A belt drive's motor box overhangs the rear of a spindle housing, and this part ties it to the housing's flat top, 96 mm wide. With the box's front face as datum, the housing offers four M8 threads at 25 and 53 mm forward, 34 mm either side of the middle, and two 6 mm dowels at 39 mm, 15 mm either side; the steel box is 120 mm wide, and two steel gussets 6 mm thick and 64 mm long brace it along the outer edges. The belt pulls the box down with about 1 kN, 28 mm behind the housing's rear edge, which itself lies 15 mm behind the datum; 400 sets are built each year.

The part is joined to a steel box and gussets, so weldable S235 is the plain choice. A length of bright flat bar needs only sawing and drilling before it is welded. The welds pull it out of flat, so its underside is then milled in one pass with the box's to sit on the housing, and the dowel holes are reamed last.

It is 120 mm wide to match the box and 67 mm long, which gives each gusset its full 64 mm of seat. The belt tips the box about the housing's rear edge with 1 kN x 28 mm = 28 N m. The nearer screws are 40 mm from that edge, so even alone the pair would carry only 0.7 kN.

The bar is 15 mm thick once milled, so it starts 1 mm thicker. The M8 heads are sunk 8.5 mm, which leaves 6.5 mm under them. Two reamed holes, 0.03 mm over the dowels, bring the mount back to the same place after a repair.

The model, in build123d:

```python
"""Mount base."""

from build123d import *

CLEAR = {3: 3.4, 4: 4.5, 5: 5.5, 6: 6.6, 8: 9, 10: 11}
CBORE = {5: 9.5, 6: 11, 8: 14, 10: 17.5}
SLIP = 0.03
BOX_W = 120
BASE_L = 67
BASE_T = 15
BASE_HOLES = [(x, y) for x in (25, 53) for y in (-34, 34)]
BASE_CBORE_DEPTH = 8.5
BASE_DOWELS = [(39, -15), (39, 15)]
DOWEL_D = 6
DOWN = (Align.CENTER, Align.CENTER, Align.MAX)


def drill(d, depth):
    Cylinder(d / 2, depth, align=DOWN, mode=Mode.SUBTRACT)


def counterbored(m, seat, depth):
    drill(CBORE[m], seat)
    drill(CLEAR[m], depth)


with BuildPart() as base:
    Box(BASE_L, BOX_W, BASE_T, align=(Align.MIN, Align.CENTER, Align.MIN))
    with Locations([(x, y, BASE_T) for x, y in BASE_HOLES]):
        counterbored(8, BASE_CBORE_DEPTH, BASE_T)
    with Locations([(x, y, BASE_T) for x, y in BASE_DOWELS]):
        drill(DOWEL_D + SLIP, BASE_T)

result = base.part
```
